Design the pin on which a toy robot's wheel spins. It turns in a plastic hub and is fast in the wheel's rim.

All positions are from the hub's seat for the pin's head, z toward the wheel:

1. The hub's bore runs from z = 0 to 16 mm and narrows from 5.03 to 4.75 mm across. A 0.3 mm chamfer opens it at the head's seat.
2. The head has a recess 7.86 mm across and 4 mm deep on the other side of the seat.
3. The rim has a blind hole, 4.45 mm across, from z = 16.3 to 24.5 mm. The 0.3 mm between hub and rim is the end play and must be kept.
4. A child can tug at the wheel with 40 N.
5. No loose or sharp metal may come within a child's reach.

The pin is pressed in once, at the factory, and never removed. 200,000 a year.

A headed pin in this number is a cold heading job: cut from wire and headed, with next to no scrap. C10C steel forms easily, and nickel plating keeps it clean.

The shank is 4.5 mm across, which leaves 0.25 mm play at the hub's narrow end. It is 24.5 mm long under the head, so it stops on the floor of the rim's hole. That floor sets the 0.3 mm end play, not the skill of whoever runs the press.

The last 8.2 mm is diamond-knurled so that it bites into the plastic, and a 0.5 mm chamfer starts it in the hole. The head is 7 mm across and 1.2 mm thick: it drops into its recess and bears on the seat over about 0.7 mm all round, enough to spread a 40 N tug.

CAD program (CadQuery, mm):

```python
"""Axle."""

import cadquery as cq

LEAD_IN = 0.3
HUB_L = 16
END_PLAY = 0.3
AXLE_D = 4.5
AXLE_HEAD = (7, 1.2)
AXLE_SEAT = 8.2
AXLE_POINT = 0.5
AXLE_L = HUB_L + END_PLAY + AXLE_SEAT  # under the head


def make_axle():
    """A headed pin. Its diamond-knurled end is pressed to the floor of the rim's boss, which sets the end play; z = 0 under the head, and the shank runs toward -z, so z points away from the wheel, opposite to the brief's"""
    return (
        cq.Workplane("XY")
        .circle(AXLE_HEAD[0] / 2)
        .extrude(AXLE_HEAD[1])
        .union(cq.Workplane("XY").circle(AXLE_D / 2).extrude(-AXLE_L))
        .faces("<Z")
        .edges()
        .chamfer(AXLE_POINT)
        .faces(">Z")
        .edges()
        .chamfer(LEAD_IN)
    )


result = make_axle()
```
